- Steadies a lead screw sideways and limits how far it can lift. Datum: underside of the housing's floor, z = 0.
- The floor is 1.5 mm thick with a 10.0 mm hole. A bearing race lies on top of it and must not be touched.
- The screw's journal is 7.97 mm in diameter.
- A circlip on the screw, 10.6 mm outside, has its upper face at z = -1.05. The screw may lift 0.05 mm before it is stopped.
- Below the floor the housing's bore is 17 mm.
- Normally the circlip runs free at up to 600 rpm. If the motor stalls against a stop, it presses up with about 400 N.
- Greased; 2,000 a year.

A circlip that rubs under load wants a bearing metal, so this is a flanged bush of CuSn12 bronze, turned and reamed.

The 1.0 mm flange leaves exactly the 0.05 mm of lift, so its face is the size to watch. At 14 mm diameter it covers the whole circlip and spreads the push over the floor: 400 N on the ring from 10 to 14 mm is 5.3 MPa. Under the circlip itself it is about 11 MPa.

The barrel is 9.97 mm for the 10 mm hole and 1.4 mm long, so it ends 0.1 mm below the race. Retaining compound fills its 0.03 mm of play and holds the flange up against the floor; left loose, the bush would drop onto the circlip. The 8.02 mm bore gives the journal 0.05 mm of play. Flange and barrel together guide it over 2.4 mm.

The part in build123d (millimetres):

```python
"""Thrust bush. The screw's side bearing. Its flange takes the circlip when the stalled motor drives the screw up."""

from build123d import *

FIT = 0.03  # play of a sliding or centring fit, off the shaft
FLOOR_HOLE = 10
THRUST_D, THRUST_T, THRUST_L, THRUST_BORE = 14, 1, 1.4, 8.02  # flanged bush in the floor
UP = (Align.CENTER, Align.CENTER, Align.MIN)
CUT = Mode.SUBTRACT


def barrel(d, z0, z1, mode=Mode.ADD):
    """A round step or bore on the piece's axis."""
    with Locations((0, 0, z0)):
        Cylinder(d / 2, z1 - z0, align=UP, mode=mode)


with BuildPart() as bush:
    barrel(THRUST_D, -THRUST_T, 0)
    barrel(FLOOR_HOLE - FIT, 0, THRUST_L)
    barrel(THRUST_BORE, -THRUST_T, THRUST_L, CUT)

result = bush.part
```
